A robot's fixed left arm is two shells round a flat steel strap; this is the shell facing the body. The strap is 1.52 mm thick and 16 wide, and carries all the load. Measure along the arm from the shoulder's centre, on the strap's middle plane.

- The outer shell meets it on that plane. Its outline is 55 high near the shoulder and 30 at the wrist, and ends in an oval hand, 58 x 50, centred at 284 and 3 above the arm's middle line.
- The outer shell's 6 mm bosses, for 2.9 mm screws, pass through the strap at 68, 130, 192 and 244 and stand 1.2 beyond its inner face.
- A 7.94 mm rod crosses the hand at 289.3.
- The arm butts on a shoulder facet at 37, which slants 28 degrees towards the hand on the body side.
- A tray's edge lies 25 inboard of the plane at the hand.
- The torso's flank lies 29 inboard of the plane beside the upper arm, and ends near 135.

No screws may show from outside. Yearly need: 1,500.

Since the strap takes the load, this shell only has to close the arm and hide the screws. It is ABS with 2.5 mm walls, moulded in one simple pull towards the body, without slides.

The screws go in from this side. The torso hides the one at 68, but those at 192 and 244 lie ahead of it, 54 and 19 above the tray, and in open wells they would be seen from across, past the other arm. The well at 130 opens only 6 behind the torso's front edge and 18 outboard of it, so from there a strip of its screw's head, nearly 2 wide, would show past that edge too. Once the screws are tight, a soft plug in the arm's colour, 7.6 across and 6 long, is therefore pressed flush into each of these three wells, and no screw shows. The wells are 7.3 to 7.4 wide at the skin, so the plugs hold by their own squeeze. The shallowest well is nearly 15 deep, which leaves room for the screw's head, 2.4 high, under the plug. The plugs are silicone rubber, since soft PVC would attack the ABS, and a sharp hook draws them out if the arm must be opened. Four wells, 7 mm in bore, run from the skin down to the strap's face. Each ends in a nest 1.2 mm deep and 6.2 across that takes the tip of the outer shell's boss. The bosses thus line up the two shells. As each nest is just as deep as its boss stands out, tightening the screws clamps boss to nest, and not the strap, which is only held between the shells.

The hand bulges 24.8 mm inboard, which just clears the tray's edge. The rod's hole is 8.14 mm, 0.2 over the rod, so it slides through both shells and the strap in one go. The shoulder end is cut to the facet's slant, so the arm sits without a gap. Three shallow lines, 0.8 wide and 0.5 deep, run round the arm.

CAD program (CadQuery, mm):

```python
"""Left arm inner. It is drawn as the right arm's and then mirrored, so that in the result Z points to the body."""

import math
import cadquery as cq

WALL = 2.5
DRAFT = 1.5
RIB_DRAFT = 0.6
GROOVE_W, GROOVE_DEPTH = 0.8, 0.5
PAST = 1.0  # bodies start this far behind their parting
BOSS_D, CLEAR_D = 6.0, 3.2  # for 2.9 thread-forming screws
WELL_D, WELL_WALL, WELL_FLOOR, NEST = 7.0, 1.6, 2.5, 1.2  # screw wells, in whose ends the bosses nest
NEST_D = BOSS_D + 0.2
SHEET = 1.52
HAND_Y, HAND_Z, ROD_D = -210, 472, 7.938
SHOULDER_Z = 671
ARM_LENGTH = math.hypot(HAND_Y, SHOULDER_Z - HAND_Z)
ARM = [(12, -28, 28, 27), (35, -27.5, 27.5, 27), (70, -25.5, 25.5, 26.5), (105, -23.5, 23.5, 25.5), (116, -23, 22.5, 25), (124, -22.5, 18.5, 25), (146, -22, 18, 24.5), (155, -21.5, 21, 24),
       (200, -19.5, 19.5, 21.5), (238, -18, 18, 19.5), (249, -17.5, 17.5, 19), (256, -15, 15, 16), (276, -14, 14, 15)]
ARM_FULL, ARM_LINES, ARM_SEAT, ARM_SEAT_SKEW = 2.3, (104, 178, 236), 37, 28
FIST_AT, FIST_HALF, FIST_DEPTH = (ARM_LENGTH - 5, 3), (29, 25), 24.8
ARM_SCREWS = (68, 130, 192, 244)  # soft plugs, 7.6 x 6, close the wells of the last three


def tan(degrees):
    return math.tan(math.radians(degrees))


def flowing(rows):
    """A curve through the rows that never overshoots them, as a function of their first column."""
    stations = [row[0] for row in rows]
    rates = [[(b - a) / (q[0] - p[0]) for a, b in zip(p[1:], q[1:])] for p, q in zip(rows, rows[1:])]
    slopes = [rates[0], *([2 * a * b / (a + b) if a * b > 0 else 0 for a, b in zip(p, q)] for p, q in zip(rates, rates[1:])), rates[-1]]

    def at(station):
        k = min(max(sum(s <= station for s in stations) - 1, 0), len(rows) - 2)
        h = stations[k + 1] - stations[k]
        t = min(max((station - stations[k]) / h, 0), 1)
        return [(1 + 2 * t) * (1 - t) ** 2 * a + t * (1 - t) ** 2 * h * p + t * t * (3 - 2 * t) * b + t * t * (t - 1) * h * q
                for a, b, p, q in zip(rows[k][1:], rows[k + 1][1:], slopes[k], slopes[k + 1])]

    return at


def arch(u0, u1, depth, full, draft=DRAFT, spans=14):
    """Half a section, from u1 over the crown to u0. full: 2 is an ellipse, 6 nearly square."""
    middle, half, lean = (u0 + u1) / 2, (u1 - u0) / 2, depth * tan(draft)
    turns = [k * math.pi / 400 for k in range(401)]
    rises = [abs(math.sin(t)) ** (2 / full) if 0 < k < 400 else 0 for k, t in enumerate(turns)]
    fine = [cq.Vector(middle + (half - lean * r) * math.copysign(abs(math.cos(t)) ** (2 / full), math.cos(t)), depth * r) for t, r in zip(turns, rises)]
    run = [0]
    for a, b in zip(fine, fine[1:]):
        run.append(run[-1] + (b - a).Length)
    points = [fine[0]]
    for k in range(1, spans):
        s = run[-1] * k / spans
        i = sum(r <= s for r in run) - 1
        points.append(fine[i] + (fine[i + 1] - fine[i]) * ((s - run[i]) / (run[i + 1] - run[i])))
    points.append(fine[-1])
    ways = [cq.Vector(-lean, way * depth).normalized() * (run[-1] / spans) for way in (1, -1)]
    return cq.Edge.makeSpline(points, tangents=ways, parameters=list(range(spans + 1)), scale=False)


def half_body(rows, full, inset, step=9):
    """Half a limb, lofted through rows (station, u0, u1, depth). With an inset: the room inside, open at both ends."""
    curve, behind = flowing(rows), PAST + inset / 2
    first, last = rows[0][0] - inset / 2, rows[-1][0] + inset / 2
    count, sections = round((rows[-1][0] - rows[0][0]) / step), []
    for k in range(count + 1):
        station = first + (last - first) * k / count
        near = [(curve(station + inset * j / 8), inset * math.sqrt(1 - (j / 8) ** 2)) for j in range(-8, 9)]
        u0, u1, depth = max(r[0] + e for r, e in near), min(r[1] - e for r, e in near), min(r[2] - e for r, e in near)
        plane = cq.Plane(origin=(station, 0, behind), xDir=(0, 1, 0), normal=(-1, 0, 0))
        base = cq.Edge.makeLine(cq.Vector(u0, 0), cq.Vector(u1, 0))
        sections.append(cq.Wire.assembleEdges([arch(u0, u1, depth + behind, full), base]).moved(cq.Location(plane)))
    return cq.Workplane(obj=cq.Solid.makeLoft(sections))


def oval(a, b, full=2.0):
    turns = [k * math.pi / 12 for k in range(24)]
    radii = [(abs(math.cos(t)) ** full + abs(math.sin(t)) ** full) ** (-1 / full) for t in turns]
    points = [cq.Vector(a * r * math.cos(t), b * r * math.sin(t)) for t, r in zip(turns, radii)]
    return cq.Wire.assembleEdges([cq.Edge.makeSpline(points, periodic=True, parameters=list(range(25)))])


def pillow(at, half, depth, full, crown, inset, top=0.3):
    """A bulge towards -Z: ovals that shrink to a small flat top. crown: 2 is a dome, 4 nearly a box."""
    behind, sections = PAST + inset / 2, []
    x, y, z = at
    end = math.atan2((1 - top**crown) ** (1 / crown), top)
    for k in range(9):
        t = end * k / 8
        r = (math.cos(t) ** crown + math.sin(t) ** crown) ** (-1 / crown)
        rise = (depth - inset + behind) * r * math.sin(t) / (1 - top**crown) ** (1 / crown)
        a, b = ((size - inset - rise * tan(DRAFT)) * r * math.cos(t) for size in half)
        plane = cq.Plane(origin=(x, y, z + behind - rise), xDir=(1, 0, 0), normal=(0, 0, -1))
        sections.append(oval(a, b, full).moved(cq.Location(plane)))
    return cq.Workplane(obj=cq.Solid.makeLoft(sections))


def arm_form(inset):
    """The right arm's inner half: X runs from the shoulder to the hand, Y up, Z outward."""
    fist = pillow((*FIST_AT, 0.3), FIST_HALF, FIST_DEPTH + 0.3, 2.2, 2.6, inset, 0.5)
    return half_body(ARM, ARM_FULL, inset, 4).union(fist)


def peg(station, z, d, length):
    """A round post or hole towards -Z, d across where it starts, that widens along its way by the draft."""
    return cq.Solid.makeCone(d / 2, d / 2 + length * tan(RIB_DRAFT), length, cq.Vector(station, 0, z), cq.Vector(0, 0, -1))


ARM_SEAT_PLANE = cq.Plane(origin=(ARM_SEAT, 0, 0), xDir=(0, 1, 0), normal=(1, 0, tan(ARM_SEAT_SKEW)))  # in the right arm's own frame
JOINT_Z = -SHEET / 2 - NEST
ARM_JOINTS = [(s, 0) for s in ARM_SCREWS]

# The room and all past the seam, less the tubes of the screw wells, which stop at the wall
air = arm_form(WALL).union(cq.Workplane().box(800, 200, 50, centered=(True, True, False)))
for s in ARM_SCREWS:
    air = air.cut(peg(s, JOINT_Z + NEST, WELL_D + 2 * WELL_WALL, 120))

arm = arm_form(0).cut(air)

# The skewed seat at the shoulder
arm = arm.cut(cq.Workplane(ARM_SEAT_PLANE).rect(200, 200).extrude(-100))

# The rod's hole in the hand
arm = arm.cut(cq.Workplane().moveTo(ARM_LENGTH, 0).circle((ROD_D + 0.2) / 2).extrude(40, both=True))

# Screw wells: bores, clearance holes and nests for the bosses
for s in ARM_SCREWS:
    arm = arm.cut(peg(s, JOINT_Z - WELL_FLOOR, WELL_D, 160))
arm = arm.cut(cq.Workplane(origin=(0, 0, JOINT_Z + 0.5)).pushPoints(ARM_JOINTS).circle(CLEAR_D / 2).extrude(-(WELL_FLOOR + 1)))
arm = arm.cut(cq.Workplane(origin=(0, 0, JOINT_Z)).pushPoints(ARM_JOINTS).circle(NEST_D / 2).extrude(NEST + 1))

# Moulded lines round the limb
grooves = cq.Workplane().pushPoints([(s, 0) for s in ARM_LINES]).box(GROOVE_W, 400, 400)
arm = arm.cut(grooves.cut(arm_form(GROOVE_DEPTH)))

result = arm.mirror("XY")
```
